A small actuator in a robot's ankle has an open slot in its rear cap, 21 mm wide, where the cable plugs sit. Toward the cable the slot also runs out through the cap's side, 18 mm wide and 8 mm deep. It needs closing against grit, and the cable needs an anchor there: it hangs in a loop that moves as the ankle swings through 80°.

Origin: the actuator's axis at the cap's rear face; x toward the cable, z toward the output, y right-handed. The cap is 56.6 mm across with four flats 27.3 mm from the axis. M2 screws can pass through it at 26.5 mm radius, at 135° and 315°. The 3.5 mm cable crosses the rear face aslant at x = 23, y = 3.

A metal wall stands 5 mm behind the cap. From it the end of an M8 screw comes forward on the axis, to 1.1 mm from the cap. Two hundred a year are needed.

With 5 mm between cap and wall, and a screw end inside that, only a flat plate fits. I make it 2 mm thick, which leaves 3 mm to the wall. It is powder-printed in PA12, since its outline is free at this quantity and needs no tool.

The plate is as wide as the cap and is trimmed at 27 mm from the axis, just inside the four flats. The M8 end reaches 0.9 mm into the plate's thickness, so a 9 mm hole clears it.

The M2 screws lie close to the rim, where a closed hole would leave 0.7 mm of nylon. I open both holes to the edge as notches, and the heads bear on each side.

An 8 mm wide notch, centred on y = 3, passes the cable. Beside it, at x = 23 and y = -4.5, a 3 mm hole takes a cable tie. The loop then pulls on the lid and not on the plug.

The lid alone wouldn't keep grit out: the notch leaves 8 x 11 mm open round the cable, the slot's end in the cap's side stays open, and there is a 0.5 mm gap round the M8 end. So a block of soft closed-cell foam goes into the slot under each lid, from x = -6 to the cap's side. It is cut with a knife from 8 mm sheet, 33 mm long and 20 mm wide, and slit for the cable. Toward the cable, where the slot is 18 mm wide, the block is 2 mm wider, so it presses on the slot's sides and closes round the cable. The actuator's circuit board takes up 1.6 mm of the slot's depth along nearly all of the block, so the lid squeezes the foam there from 8 to 6.4 mm and holds it in place.

The part in FreeCAD (millimetres):

```python
"""Ankle lid."""

import math
import FreeCAD as App
import Part
from FreeCAD import Vector

CLEAR = {2: 2.2, 2.5: 2.8, 3: 3.4, 4: 4.5, 5: 5.5, 6: 6.6}  # clearance holes

# The small actuator. Its axis is z, the link that it drives lies on z = 0, depths count from there.
SEAT_D = 57  # gripped by the clamp
FLAT = 27.5  # axis to its four flats; any of them keys it in the clamp cap
LENGTH = 55
CAP_SCREW = 2
CAP_SCREW_R = 26.5

PORT_Y = 5  # the mouths of the two cable sockets lie this far to each side of the axis
LID_T = 2
TIE_HOLE = 3  # for a cable tie
PIN_THREAD = 8
DOWN = Vector(0, 0, -1)
ORIGIN = Vector(0, 0, 0)
FAR = 400  # deep enough to pass through any piece


def polar(r, angle):
    return Vector(r * math.cos(math.radians(angle)), r * math.sin(math.radians(angle)), 0)


def slot(start, end, width):
    along = (end - start).normalize() * (width / 2)
    side = Vector(-along.y, along.x, 0)
    wire = Part.Wire([
        Part.LineSegment(start - side, end - side).toShape(),
        Part.Arc(end - side, end + along, end + side).toShape(),
        Part.LineSegment(end + side, start + side).toShape(),
        Part.Arc(start + side, start - along, start - side).toShape(),
    ])
    return Part.Face(wire).extrude(DOWN * FAR)


def drill(point, d):
    return Part.makeCylinder(d / 2, FAR, point, DOWN)


CAP_SPARE = (135, 315)


def flat_lid():
    """Closes the slot in a rear cap; it is notched for its two screws."""
    bottom = -LENGTH - LID_T
    half = FLAT - 0.5
    disc = Part.makeCylinder((SEAT_D - 0.4) / 2, LID_T, Vector(0, 0, bottom))
    square = Part.makeBox(2 * half, 2 * half, LID_T + 2, Vector(-half, -half, bottom - 1))
    lid = disc.common(square)
    for t in CAP_SPARE:
        lid = lid.cut(slot(polar(CAP_SCREW_R, t), polar(SEAT_D, t), CLEAR[CAP_SCREW]))
    return lid


def make_ankle_lid():
    """Notched for the cable, which is tied to it, and drilled for the end of the M8 screw.

    A foam block in the cap's slot, 33 x 20 x 8 and slit for the cable, seals these openings from below.

    z = 0 is the actuator's output face; the cap's rear face, the brief's origin, lies at z = -55.
    """
    lid = flat_lid()
    lid = lid.cut(slot(Vector(20, PORT_Y - 2, 0), Vector(SEAT_D, PORT_Y - 2, 0), 8))
    lid = lid.cut(drill(ORIGIN, PIN_THREAD + 1))
    lid = lid.cut(drill(Vector(23, -4.5, 0), TIE_HOLE))
    return lid


result = make_ankle_lid()
Part.show(result)
```
